Round the fibre lining of a small melting furnace stands a shell that runs at about 240 °C and carries the lid's hinge. Heights are from its lower rim and angles from the front: the lining is stiff fibre board 141 mm across at its foot and top, with soft blanket 142 mm across between them, and its top is at 221, and a 2 mm floor disc of 141.6 mm is welded inside the lower rim. A top ring, whose skirt is 144.6 mm inside, must bear on the lining and not on this part, and is held by 2.9 mm screws at 0° and ±120°, height 215; a heat guard hangs on 3.5 mm screws at 0°, height 192.5, and at ±143°, heights 30.5 and 192.5. The hinge post is spot welded at 180° on a flat pad, 20 wide and 126 long, and can bring 7.4 N·m; the shop builds 2,000 furnaces a year, with one shell in each.

The shell has to take welds, hold screws and stand 240 °C. I use S235 sheet, laser cut with its holes, rolled and seam welded. A silicone stove paint good for 600 °C goes on after welding.

With a 1 mm wall it is 142 mm inside and 144 outside, so the blanket fills it, the boards go in with 0.5 mm of play all round and the ring's skirt has 0.3 mm. The height is 219 mm, 2 mm less than the lining, so the ring presses on the lining first.

Nuts inside would be out of reach behind the fibre. The screws therefore cut their own threads in the wall, in pilots of 2.2 and 2.7 mm, and their points run into the lining, where a screw pierces the fibre board as well as the blanket.

If the hinge's 7.4 N·m levers over half the pad's length, it pulls on the wall with 7,400 / 63 = 117 N. That joint needs a test on a welded sample.

CAD program (CadQuery, mm):

```python
"""Can."""

import math

import cadquery as cq

T = 1  # wall
BASE_H = 64
FOOT_H = 8
ST29_PILOT = 2.2
ST35_PILOT = 2.7
BASE_TOP = FOOT_H + BASE_H
PLATE_T = 1.5
PLATE_GAP = 9
CAN_R = 72
CAN_H = 219
FLOOR_T = 2
CAN_Z = BASE_TOP + PLATE_GAP + PLATE_T
BOARD_T = 50
SEAT_H = 3
BORE_DEPTH = 172
GASKET_T = 4  # a felt layer in the lining, as squeezed
COLLAR_H = 20
COLLAR_FLANGE = 17
SPUN_T = 1
RING_ANGLES = (-120, 0, 120)
RING_SCREW_DROP = 7
CHAMBER_H = BORE_DEPTH - COLLAR_H - GASKET_T + SEAT_H
BOARD_Z = CAN_Z + FLOOR_T
CHAMBER_Z = BOARD_Z + BOARD_T - SEAT_H
COLLAR_Z = CHAMBER_Z + CHAMBER_H + GASKET_T
RING_TOP = COLLAR_Z + COLLAR_FLANGE + SPUN_T
SLOT_PITCH = 18
GUARD_Z = 94
GUARD_H = 200
GUARD_ROWS = 10
GUARD_LEVELS = [GUARD_H / 2 + (k - (GUARD_ROWS - 1) / 2) * SLOT_PITCH for k in range(GUARD_ROWS)]
GUARD_SCREWS = [(0, GUARD_LEVELS[-1])] + [(a, GUARD_LEVELS[k]) for a in (-143, 143) for k in (0, -1)]
CAN_HOLES = [(a, RING_TOP - RING_SCREW_DROP - CAN_Z, ST29_PILOT) for a in RING_ANGLES] + [(a, GUARD_Z + z - CAN_Z, ST35_PILOT) for a, z in GUARD_SCREWS]


def radial(angle, r, z):
    """A place on a round wall, its z pointing outward."""
    c, s = math.cos(math.radians(angle)), math.sin(math.radians(angle))
    return cq.Workplane(cq.Plane(origin=(r * s, -r * c, z), xDir=(c, s, 0), normal=(s, -c, 0)))


r = CAN_R - T
t = T
h = CAN_H

strip = cq.Workplane("XY").circle(r + t).circle(r).extrude(h)
for a, z, d in CAN_HOLES:
    strip = strip.cut(radial(a, r, z).circle(d / 2).extrude(2 * t, both=True))

result = strip
```
